Inside a robot's hollow mast column, a cross wall is wanted where the screen's neck joins, to keep the thin column from flattening. The column's inside is 157.6 × 47.6 mm, with bend radii of 1.2 mm. Two cables with plugs up to 9 mm across pass upward through it. It is also the lower stop of a sliding mast top of 2.9 kg: a nut bar 5 mm thick lies against the right-hand wall, centred 12 mm ahead of the column's middle. The bar is 16 mm wide and narrows to a 10 mm tail that passes down through the wall, while its shoulders must land. The product is made 500 times a year and works indoors.

A plate that fills the column keeps all four walls apart, so the outline is simply the inside size, 157.6 × 47.6 mm. Its 2 mm corners clear the column's bends. It is laser-cut from 2 mm DC01 and welded in before the column's back closes.

The notch for the bar is 12 mm wide and 6 mm deep: 1 mm of play on each side of the tail and 1 mm behind it. The 16 mm shoulders then rest on 2 mm at each side. At 5 mm thick, that is 20 mm² for the sliding top's 28 N, or 1.4 MPa.

A central slot of 110 × 30 mm lets cables and plugs through freely. It leaves 8.8 mm of plate at front and back, and nearly 18 mm behind the notch, so the piece still works as a closed frame.

The part in CadQuery (millimetres):

```python
"""Bulkhead."""

import cadquery as cq

COLUMN_W = 160
COLUMN_D = 50
COLUMN_T = 1.2
CLAMP_Y = -12
NUT_BAR, NUT_BAR_TAIL, BULKHEAD_T = (16, 131, 5), (10, 25), 2


def make_bulkhead():
    """Stiffens the column at the neck; the nut bar stands in its notch."""
    return (
        cq.Workplane("XY")
        .box(
            COLUMN_W - 2 * COLUMN_T,
            COLUMN_D - 2 * COLUMN_T,
            BULKHEAD_T,
            centered=(True, True, False),
        )
        .edges("|Z")
        .fillet(2)
        .faces(">Z")
        .workplane(origin=(0, 0, 0))
        .slot2D(110, 30)
        .cutThruAll()
        .moveTo(COLUMN_T - COLUMN_W / 2, CLAMP_Y)
        .rect(2 * NUT_BAR[2] + 2, NUT_BAR_TAIL[0] + 2)
        .cutThruAll()
    )


result = make_bulkhead()
```
